A camera on a crawler is raised by swinging arms. We need the bracket that carries the front arm's lower pivot, one on each flank of the body's nose, 60 a year.

Take the lower of two M5 threads in the flank as datum, forward and up positive, in mm:
- second M5 thread: (0, 22)
- arm pivot, a shoulder screw with M6 thread: (42, 45)
- clamp screw for the arm, M6: (12, 45); used only on the flank with the gas spring
- gas spring stud, 8 mm press fit, from the inner side: (18, -2); used on one flank only, but both brackets should be the same piece

The flank ends 10 mm ahead of the datum. Behind it the body steps out at -10 mm up to a height of 34 mm, and at -24 mm above that.

The spring pushes with 150 N. If the crawler is dropped, the pivot takes about 4,100 N downwards and the clamp screw 3,000 N upwards. It all gets wet with sewage and is hosed down.

All the interfaces lie in one plane, so a flat profile does the whole job. I laser cut it from 316 plate and finish the holes afterwards. The same piece serves both flanks, since every hole goes straight through.

Thread length sets the thickness: 6.35 mm plate gives the M6 pivot and clamp screws about one diameter of grip. Where the pivot limb leaves the foot it is 20 mm high, and the drop gives 4,100 × 14 / 423 = 136 MPa, which 316 bears. The drop also asks (4,100 × 42 − 3,000 × 12) / 22 = 6,200 N of shear from each of the two screws into the body. The brief's M5 would break: in A4-70 it shears at about 6,000 N. So I use M8 × 20 in A4-70, good for about 15,000 N, or 2.4 times the load, in 9 mm holes. I ask the body's designer to cut both threads M8 instead of M5, 16 mm deep, at the same places. The holes leave 5 mm of metal to the plate's rear edge, and the screws' 14 mm button heads stay 3 mm off the body's step.

The shape is a foot with a limb on top. The foot covers both M8 screws' holes, 9 mm clearance, and reaches forward round the stud's 8 mm seat with 10 mm of metal from its centre. The limb carries clamp and pivot, and ends in a 10 mm radius about the pivot. The rear edges stay 0.5 mm off the body's steps and 1 mm above its shelf, so only the screws locate the plate. The inside corner under the pivot is rounded to 6 mm.

The model, in build123d:

```python
"""Lift plate, lying flat: x forward, y up, z through its thickness. The brief's datum, the lower body screw, is at (48, 60)."""

from build123d import *

X, Y, Z = Vector(1, 0, 0), Vector(0, 1, 0), Vector(0, 0, 1)
CUT = Mode.SUBTRACT
CLEARANCE = {2: 2.4, 2.5: 2.9, 3: 3.4, 4: 4.5, 5: 5.5, 6: 6.6, 8: 9}
PLATE = 6.35
BODY_FRONT = 38
LUG_END = 24
PIVOT_Z = 105
PIVOT_SPAN = 90
ARM_R = 10
CLAMP_R = 30
BASE_PLATE_SCREWS = ((48, 60), (48, 82))
SPRING_FOOT = (66, 58)
STUD_SEAT = 8


def at(point, way=Z, spin=0):
    """A place whose z axis points along way; its x axis is +X (+Y if way lies along X), turned by spin."""
    return Location(Plane(point, x_dir=Y if abs(way.X) > 0.9 else X, z_dir=way)) * Rot(0, 0, spin)


def outline(points, plane=Plane.XY):
    """A sketch through points (u, v) or (u, v, corner radius)."""
    flat = [p[:2] for p in points]
    turning = sum(a[0] * b[1] - a[1] * b[0] for a, b in zip(flat, flat[1:] + flat[:1]))
    with BuildSketch(plane) as sketch:
        Polygon(*(flat if turning > 0 else flat[::-1]), align=None)
        for u, v, r in (p for p in points if len(p) == 3 and p[2]):
            fillet(sketch.vertices().sort_by_distance((u, v, 0))[0], r)
    return sketch.sketch


def turned(points, *places, mode=Mode.ADD):
    """Revolves points (radius, z) or (radius, z, corner radius) about z, at each place."""
    solid = revolve(outline(points, Plane.XZ), Axis.Z, mode=Mode.PRIVATE)
    add([place * solid for place in places or [Location()]], mode=mode)


def tube(inner, outer, zs, *places, c=0, mode=Mode.ADD):
    (a, b), r = zs, outer / 2
    skin = [(r - c, a), (r, a + c), (r, b - c), (r - c, b)] if c else [(r, a), (r, b)]
    turned([(inner / 2, a), *skin, (inner / 2, b)], *places, mode=mode)


def hole(spots, way, *steps, lead=0):
    """Stepped holes, each step (diameter, depth), from spots on a face that looks along way."""
    r = steps[0][0] / 2
    points, top = [(0, 0), (r + lead, 0)] if lead else [(0, 0)], -lead
    for d, depth in steps:
        points += [(d / 2, top), (d / 2, -depth)]
        top = -depth
    turned([*points, (0, top)], *[at(spot, way) for spot in spots], mode=CUT)


low, high, foot = PIVOT_Z - ARM_R, PIVOT_Z + ARM_R, SPRING_FOOT[1] - ARM_R
with BuildPart() as plate:
    extrude(outline([(LUG_END + 0.5, low), (BODY_FRONT + 0.5, low), (BODY_FRONT + 0.5, foot, 3), (SPRING_FOOT[0] + ARM_R, foot, 9), (SPRING_FOOT[0] + ARM_R, low, 6), (PIVOT_SPAN, low), (PIVOT_SPAN, high), (LUG_END + 0.5, high, 2)]), PLATE)
    tube(0, 2 * ARM_R, (0, PLATE), at((PIVOT_SPAN, PIVOT_Z, 0)))
    hole([(y, z, PLATE) for y, z in BASE_PLATE_SCREWS], Z, (CLEARANCE[8], PLATE))  # M8, since a drop would shear M5
    hole([(y, PIVOT_Z, PLATE) for y in (PIVOT_SPAN, PIVOT_SPAN - CLAMP_R)], Z, (6, PLATE))
    hole([(*SPRING_FOOT, PLATE)], Z, (STUD_SEAT, PLATE))

result = plate.part
```
